Two parallel tubes, one above the other, hold the head at the end of a lifting arm upright. Each tube needs a cross-bearing for its end pin, and this part provides it.

- The same part must suit a tube 100 mm wide with 3 mm walls and one 60 mm wide with 2 mm walls. It goes straight across and is joined to both side walls. The holes in the tubes are cut to suit.
- Pin: 29.98 mm, ground. It turns with the tube.
- The head's cheeks stand 168 mm apart inside. The pin's bearings sit in them, centred 94 mm either side of the middle. Spacers of 38 mm diameter, faced at assembly, fill the gap to each bearing and are clamped against this part's ends.
- Load: about 12 kN along the tube, shared by both bearings.
- 300 a year, painted outside.

The pin's bearings lie well outside the tubes, by 64 mm for the narrow one. If the boss stopped at the tube's walls, the pin alone would bridge that distance. So it runs on to 164 mm long, 2 mm short of each cheek, and leaves the pin only 12 mm to span. With 6 kN at each side, the pin there sees 6,000 × 12 = 72 Nm, or 27 MPa.

Outside it is 40 mm, which leaves a 5.25 mm wall for welding to the thin tubes, 5 mm once it is reamed, and gives the 38 mm spacers a full face to clamp on. It is turned from thick S355 tube, as that removes little metal and welds well.

The 30 mm bore is reamed in line after welding, because weld heat would spoil a finished bore. A boss turned to 30 mm would leave the reamer nothing to cut. So before welding it is turned to 29.5 mm only, as the program draws it, which leaves 0.5 mm to ream. Both ends have 0.5 mm chamfers, of which the reamer leaves 0.25 mm in the bore.

CAD program (FreeCAD, mm):

```python
"""Tip boss as turned; its bore is reamed to PIN_D after welding. z runs along the pin from one end of the boss; the middle between the cheeks is at z = 82."""

import FreeCAD as App
import Part
from FreeCAD import Vector

PIN_D = 30
REAM_PLAY = 0.5  # left in the bore's diameter for the reamer
BOSS_D = 40
BOSS_GAP = 2
ELBOW_HALF = 84

outside = BOSS_D
inside = PIN_D - REAM_PLAY
length = 2 * (ELBOW_HALF - BOSS_GAP)
edge = 0.5

p = Part.makeCylinder(outside / 2, length).cut(Part.makeCylinder(inside / 2, length))

# a lead-in chamfer on every open edge
p = p.makeChamfer(edge, [e for e in p.Edges if isinstance(e.Curve, Part.Circle)])

result = p
Part.show(result)
```
